One a year: the cap that closes the top of a rover's camera turret and keeps weather and fingers off the tilt gears.

Take the tilt axis as zero height. The cap sits on a round housing, 252 mm across outside and 246 mm inside, whose top edge is at zero. The housing has a 40 mm slot at the front. It also has three holes for 2.9 mm screws, 7 mm below its edge: one at the back and one 60° to each side of it.

The camera hangs in front on a neck 36 mm wide and 30 mm high, which swings about the tilt axis from 15° down to 60° up. The camera's back stays 143 mm from that axis. The gears lie 6 to 18 mm to one side of the middle, under the slot's width, and reach 38 mm from the axis above, in front and behind. Fitters must be able to lift the cap off with the camera in place. Rain that enters can drain below.

The camera swings about the tilt axis, so a dome centred on that axis keeps the same gap at every angle. With a radius of 126 mm it meets the housing flush and stays 17 mm from the camera's back.

The shell is 3 mm PA12, printed from powder, as one dome a year can't pay for a mould.

A slot 40 mm wide clears the neck by 2 mm on each side. It starts at the front rim and cuts the skirt too, so the cap lifts straight off over the neck. At 60° up the neck's upper edge is still about 48 mm forward of the top, so the slot ends 40 mm forward of it: the shell roofs the gears, and the neck has 8 mm to spare. A slot that ran on to 45 mm behind the top would be 85 mm too long: the gears would lie open below it, and rain would fall straight on them. But that roof ends only 2 mm forward of the teeth, so rain that slants still reaches them through the front of the slot.

Even so, the cap doesn't keep fingers off the gears. A hand passes a slot 40 mm wide, and the teeth are only 88 mm in from the dome's face. Before the turret is driven, the gears need a fixed guard of their own under the cap, with no gap over 4 mm: a hood that covers the teeth above and in front, against slanting rain, and shuts in the place where they mesh. The mesh lies below the arm that swings the camera, so a guard hung from the cap couldn't lift off past it. The guard is therefore asked of the designer of the yoke that carries the gears. With 2 mm of play round the teeth and a 2 mm wall, its hood reaches 42 mm from the axis, which leaves 81 mm to the inside of the dome. The camera's leads swing close past the teeth, so they must be led round the guard. Until it is fitted, the turret must not be driven.

Below the rim a skirt reaches 14 mm down into the housing, with 0.3 mm of play all round. It is 6 mm thick, twice the shell, so the three screws have something to bite. Their pilot holes are 2.3 mm.

The part in build123d (millimetres):

```python
"""Dome cap."""

from math import cos, radians, sin
from build123d import *

SHELL = 3
DOME_D = 252
DOME_SLOT = 40
CAP_SCREWS = (30, 90, 150)
CAP_SCREW_DROP = 7
PILOT = {2.9: 2.3, 4.2: 3.3}
CUT = Mode.SUBTRACT


def at_z(z):
    return Plane.XY.offset(z)


def polar(r, angle):
    return r * cos(radians(angle)), r * sin(radians(angle))


def radial(angle, z, r=0):
    return Plane((*polar(r, angle), z), x_dir=(0, 0, 1), z_dir=(*polar(1, angle), 0))


def discs(d, points=((0, 0),), plane=Plane.XY):
    with BuildSketch(plane) as sketch:
        with Locations(*points):
            Circle(d / 2)
    return sketch.sketch


def pads(w, h, points=((0, 0),), plane=Plane.XY, r=0):
    with BuildSketch(plane) as sketch:
        with Locations(*points):
            RectangleRounded(w, h, r) if r else Rectangle(w, h)
    return sketch.sketch


r, lip = DOME_D / 2, DOME_D / 2 - SHELL - 0.3
inner = r - SHELL
with BuildPart() as cap:
    with BuildSketch(Plane.XZ):
        with BuildLine():
            ThreePointArc((r, 0), polar(r, 45), (0, r))
            Line((0, r), (0, inner))
            ThreePointArc((0, inner), polar(inner, 45), polar(inner, 5))
            Polyline(polar(inner, 5), (lip - 6, 2), (lip - 6, -2 * CAP_SCREW_DROP), (lip - 1, -2 * CAP_SCREW_DROP), (lip, 1 - 2 * CAP_SCREW_DROP), (lip, 0), (r, 0))
        make_face()
    revolve()
    extrude(pads(DOME_SLOT, DOME_D, [(0, -40 - r)], at_z(-r), r=4), DOME_D, mode=CUT)  # ends 40 forward of the top: the shell roofs the gears
    for angle in CAP_SCREWS:
        extrude(discs(PILOT[2.9], plane=radial(angle, -CAP_SCREW_DROP, r)), -12, mode=CUT)

result = cap.part
```
